An earth lead inside a watertight plastic junction box is screwed down to this part with an M4 x 6 screw, through 1.6 mm of lug and washer. It is soldered from below into a 5.66 mm hole in a brass plate 0.8 mm thick, and then 7.9 mm of resin is moulded under the plate. With the plate's underside as datum, the lug rests on the plate's top at +0.8 mm, and the box's outer face is at -7.9 mm. No water may find a way through, and the screw's tightening torque must not turn the part. Yearly need: 200,000.

A blind thread can't leak, so the insert is closed at the bottom. The body is 7 mm across and 6.5 mm long, which leaves 1.4 mm of resin beneath. Its shoulder rests against the plate's underside, and a 5.5 mm collar enters the hole with 0.08 mm all round for solder. The collar is 0.7 mm high and stays 0.1 mm below the plate's top, so the lug clamps on the plate itself.

The screw reaches 4.4 mm below the plate's top. The tapping runs 5.6 mm deep from the collar's face; less 1.5 turns of tap lead, full thread reaches about 4.65 mm below the plate's top. The 3.3 mm drill goes to 6.7 mm to give the tap room; 0.5 mm of brass closes the end. The hole must be finished with a flat-ended drill: an ordinary 118° point is 1 mm long and would pierce that end. A waist, 6 mm across and 1.5 mm wide, keys the part against pulling out, and a knurl against turning.

It is small and wastes little bar, so I turn it from free-cutting C360 in one chucking and leave it bare.

The part in build123d (millimetres):

```python
"""Floor insert."""

from build123d import *

INSERT_THREAD = 4
INSERT_MOUTH = 4.6
COLLAR_D = 5.5
COLLAR_H = 0.7
INSERT_D, INSERT_L, INSERT_BREAK, WAIST_D, WAIST_W = 7, 6.5, 0.5, 6, 1.5
TAP_DRILL = 3.3
DRILL_DEPTH = 6.7
TAP_DEPTH = 5.6
UP = (Align.CENTER, Align.CENTER, Align.MIN)


def make_insert_outside():
    """The origin is under the collar, against the plate's underside. The resin keys into the waist and the knurl, which is drawn plain."""
    with BuildPart() as insert:
        Cylinder(COLLAR_D / 2, COLLAR_H, align=UP)
        with Locations((0, 0, -INSERT_L / 2)):
            Cylinder(INSERT_D / 2, INSERT_L)
            Cylinder(INSERT_D / 2, WAIST_W, mode=Mode.SUBTRACT)
            Cylinder(WAIST_D / 2, WAIST_W)
        chamfer(insert.edges().sort_by(Axis.Z)[0], INSERT_BREAK)
    return insert.part


with BuildPart() as insert:
    add(make_insert_outside())
    with Locations((0, 0, COLLAR_H)):
        Hole(TAP_DRILL / 2, DRILL_DEPTH)
        CounterSinkHole(INSERT_THREAD / 2, INSERT_MOUTH / 2, TAP_DEPTH, 90)

result = insert.part
```
